- Main spring of a child's prosthetic foot, in two stages: soft for a light child, strong enough for 60 kg.
- Datum: screw axis, and the level face of the keel that the spring is clamped against from below.
- Clamp: a 16 mm washer under the spring, 12.5 kN. A 9.85 mm sleeve passes on the axis; two 3 mm pins, 8.5 mm behind and 7.5 mm to each side, reach 1.5 mm down.
- Stop: 38.5 mm ahead, 22 mm wide, its rounded crown 5.3 mm below the datum. It should take over at about 240 N.
- Ground force: upward through a rubber pad 92 mm ahead, or 99.5 on tiptoe. The sole is 31.5 mm down; leave the pad 6 mm or more.
- At 270 N the ball gives at least 4 mm. 970 N for two million cycles; 1,610 N once.
- A rubber heel column pushes up 9 to 25 mm behind.
- Room: 110 mm ahead, 32 behind, 42 wide. Sweat. 2,000 a year.

A light step needs a thin root, the overload a thick one, and the stop allows both. Just ahead of the clamp the leaf thins to a neck of 2.1 mm: 240 N × 80.5 mm is 19.3 Nm, about 740 MPa. Over the stop, tiptoe overload gives 98 Nm, so it swells to 3.5 mm there and sees about 1,340 MPa. Steel hardened to a 1,440 MPa yield just bears that. From there it tapers to 1.2 mm at the tip, as the moment falls.

The blank is laser cut, 36 mm wide, and rolled to an S that is 131 mm long and drops 22 mm. That leaves 8 mm for the rubber and 1.2 mm under the stop. All the taper is milled from below, so the upper face stays plain arcs and a straight. Hardening comes after forming. Ground edges and shot-peening help fatigue, and a coating resists sweat.

The tail narrows to 18 mm and thins to 1 mm. The 10.6 mm hole clears the sleeve; the 3.1 mm holes locate on the pins.

CAD program (CadQuery, mm):

```python
"""Leaf spring. The screw's axis is x = y = 0 and the heel is at +x. z = 0 is the sole, so the keel's level face, the brief's datum, is at z = 31.5 (SPRING_TOP)."""

import math
import cadquery as cq

HEEL_HEIGHT = 6
BUILD_HEIGHT = 40
BOSS_TOP = HEEL_HEIGHT + BUILD_HEIGHT
BOSS_T = 3.5
KEEL_T = 11
SPRING_T = 2.4
KEEL_TOP = BOSS_TOP - BOSS_T
SPRING_TOP = KEEL_TOP - KEEL_T
SEAT_TOP = SPRING_TOP - SPRING_T
RIM_TOP = BOSS_TOP + 20
SEAT_D = 16
SLEEVE_HOLE = 10.6  # in the spring
PIN_D = 3
PIN_X, PIN_Y, PIN_PLAY = 8.5, 7.5, 0.1  # the spring turns 0.4 degrees at most
PINS = [(PIN_X, PIN_Y), (PIN_X, -PIN_Y)]
SPRING_TIP, SPRING_REAR, SPRING_BEND = -104, 27, -8
SPRING_W, SPRING_TIP_R = 36, 14
SPRING_R, SPRING_TOE_R, SPRING_SLOPE = 70, 122, 19  # radii of its upper face; the tip ends 22 under the clamp
NECK_R, NECK_RISE, NECK_SLOPE = 20, 8.7, 7
ROOT_R, ROOT_SLOPE = 60, 24
BELLY_R, BELLY_SLOPE, UNDER_TOE_R, TIP_SLOPE = 95, 17.7, 129, -2
SPRING_TAPER_X, SPRING_TAPER_R, SPRING_TAIL_W, SPRING_TAIL_R, SPRING_TAIL_T = -1, 20, 18, 6, 1


def run_of(radius, start, end=0):
    """How far an arc runs along the foot while its slope goes from start to end."""
    return radius * (math.sin(math.radians(start)) - math.sin(math.radians(end)))


SPRING_STRAIGHT = (SPRING_BEND - SPRING_TIP - run_of(SPRING_R + SPRING_TOE_R, SPRING_SLOPE)) / math.cos(math.radians(SPRING_SLOPE))
UNDER_ARCS = run_of(NECK_R, NECK_SLOPE, -NECK_RISE) + run_of(ROOT_R, ROOT_SLOPE, NECK_SLOPE) + run_of(BELLY_R, ROOT_SLOPE, BELLY_SLOPE) + run_of(UNDER_TOE_R, BELLY_SLOPE, TIP_SLOPE)
UNDER_STRAIGHT = (SPRING_BEND - SPRING_TIP - UNDER_ARCS) / math.cos(math.radians(BELLY_SLOPE))


def arc_points(start, radius, slope, end_slope):
    """The middle and the end of an arc that runs toward the tip while its downward slope goes from slope to end_slope."""
    turn = math.copysign(radius, end_slope - slope)

    def at(angle):
        drop = turn * (math.cos(math.radians(slope)) - math.cos(math.radians(angle)))
        return (start[0] - run_of(turn, angle, slope), start[1] - drop)

    return at((slope + end_slope) / 2), at(end_slope)


def straight_end(start, length, slope):
    """The end of a straight that runs toward the tip at a downward slope."""
    angle = math.radians(slope)
    return (start[0] - length * math.cos(angle), start[1] - length * math.sin(angle))


def spring_top():
    """The spring's upper face from the side: the clamped flat, an arc down, a straight, and an arc that levels the tip."""
    flat = (SPRING_BEND, SPRING_TOP)
    root_mid, root = arc_points(flat, SPRING_R, 0, SPRING_SLOPE)
    straight = straight_end(root, SPRING_STRAIGHT, SPRING_SLOPE)
    toe_mid, toe = arc_points(straight, SPRING_TOE_R, SPRING_SLOPE, 0)
    return (
        cq.Workplane("XZ")
        .moveTo(SPRING_REAR, SPRING_TOP)
        .lineTo(*flat)
        .threePointArc(root_mid, root)
        .lineTo(*straight)
        .threePointArc(toe_mid, toe)
    )


def spring_underside(line):
    """Its lower face: the tail's taper, the flat, the neck, an arc that thickens the leaf toward the stop pad, the belly, and a run that thins it to the tip. Drawn from the tip back to the tail."""
    flat = (SPRING_BEND, SEAT_TOP)
    neck_mid, neck = arc_points(flat, NECK_R, -NECK_RISE, NECK_SLOPE)
    root_mid, root = arc_points(neck, ROOT_R, NECK_SLOPE, ROOT_SLOPE)
    belly_mid, belly = arc_points(root, BELLY_R, ROOT_SLOPE, BELLY_SLOPE)
    straight = straight_end(belly, UNDER_STRAIGHT, BELLY_SLOPE)
    toe_mid, toe = arc_points(straight, UNDER_TOE_R, BELLY_SLOPE, TIP_SLOPE)
    return (
        line.lineTo(*toe)
        .threePointArc(toe_mid, straight)
        .lineTo(*belly)
        .threePointArc(belly_mid, root)
        .threePointArc(root_mid, neck)
        .threePointArc(neck_mid, flat)
        .lineTo(SEAT_D / 2, SEAT_TOP)
        .lineTo(SPRING_REAR, SPRING_TOP - SPRING_TAIL_T)
    )


def spring_plan():
    """The spring's outline from above, as a block up to RIM_TOP."""
    half, tail = SPRING_W / 2, SPRING_TAIL_W / 2
    return (
        cq.Workplane("XY")
        .polyline([(SPRING_TIP, half), (SPRING_TIP, -half), (SPRING_TAPER_X, -half), (SPRING_REAR, -tail), (SPRING_REAR, tail), (SPRING_TAPER_X, half)])
        .close()
        .extrude(RIM_TOP)
        .edges("|Z").edges(">>X[1]").fillet(SPRING_TAPER_R)
        .edges("|Z").edges("<X").fillet(SPRING_TIP_R)
        .edges("|Z").edges(">X").fillet(SPRING_TAIL_R)
    )


def spring_blank():
    side = spring_underside(spring_top()).close().extrude(SPRING_W, both=True)
    return side.intersect(spring_plan())


blank = spring_blank()
result = (
    blank.faces(">Z")
    .workplane(origin=(0, 0, SPRING_TOP))
    .hole(SLEEVE_HOLE)
    .pushPoints(PINS)
    .hole(PIN_D + PIN_PLAY)
)
```
